- Closes the inner side of a drone's frame box against spray, and keeps the box's two plates apart where they are bolted.
- The plates lie 40 mm apart, face to face. Two rails bound the gap sideways, with 260 mm between their faces.
- Datum: middle of the gap, on the plates' inner edge. Two upright hollow dowels, 7.92 mm across, pass at ±105 mm, 7.5 mm in from that edge. An M5 screw in each clamps the plates.
- A circuit board starts 20 mm in from the edge.
- Sealant fills the joints.
- Wet, with detergent. Mass counts, as it flies.
- 400 a year.

This piece has to be a spacer and a wall at once. Stock 6063-T6 box section, 15 x 40 mm with 2 mm walls, does both: its height sets the plates' distance, and its upright sides carry the screws' clamping force. A solid bar of that size would weigh about 420 g against 140 g.

The 15 mm width puts the dowels in the middle and leaves 5 mm to the board. Inside, the 11 mm hollow clears each dowel by 1.5 mm a side.

It is sawn to 259.6 mm, so it drops between the rails with 0.2 mm at each end for sealant. Two 8 mm holes are reamed through both narrow walls in a jig, and the piece is anodised black.

CAD program (FreeCAD, mm):

```python
"""Box wall. Its origin is its own middle, 7.5 mm in from the plates' inner edge; x runs from rail to rail, z up."""

import FreeCAD as App
import Part
from FreeCAD import Vector

BOX, BOX_WALL, BOX_R = 40, 2, 2  # height, wall and corner radius of the stock box section; the rails are BOX wide too
RAIL_Y = 150
DOWEL_HOLE = 8
WALL_T, WALL_BOLT_Y = 15, 105


def hole(d, depth, points):
    return [Part.makeCylinder(d / 2, depth, Vector(*p), Vector(0, 0, -1)) for p in points]


def block(xs, ys, zs):
    return Part.makeBox(xs[1] - xs[0], ys[1] - ys[0], zs[1] - zs[0], Vector(xs[0], ys[0], zs[0]))


def box_section(xs, width=BOX, height=BOX):
    """Stock box section along X."""
    outer = block(xs, (-width / 2, width / 2), (-height / 2, height / 2))
    corners = [e for e in outer.Edges if e.BoundBox.XLength > 1]
    outer = outer.makeFillet(BOX_R, corners)
    return outer.cut(block(xs, (BOX_WALL - width / 2, width / 2 - BOX_WALL), (BOX_WALL - height / 2, height / 2 - BOX_WALL)))


half = RAIL_Y - BOX / 2 - 0.2
wall = box_section((-half, half), WALL_T)
wall = wall.cut(hole(DOWEL_HOLE, BOX, [(x, 0, BOX / 2) for x in (-WALL_BOLT_Y, WALL_BOLT_Y)]))

result = wall
Part.show(result)
```
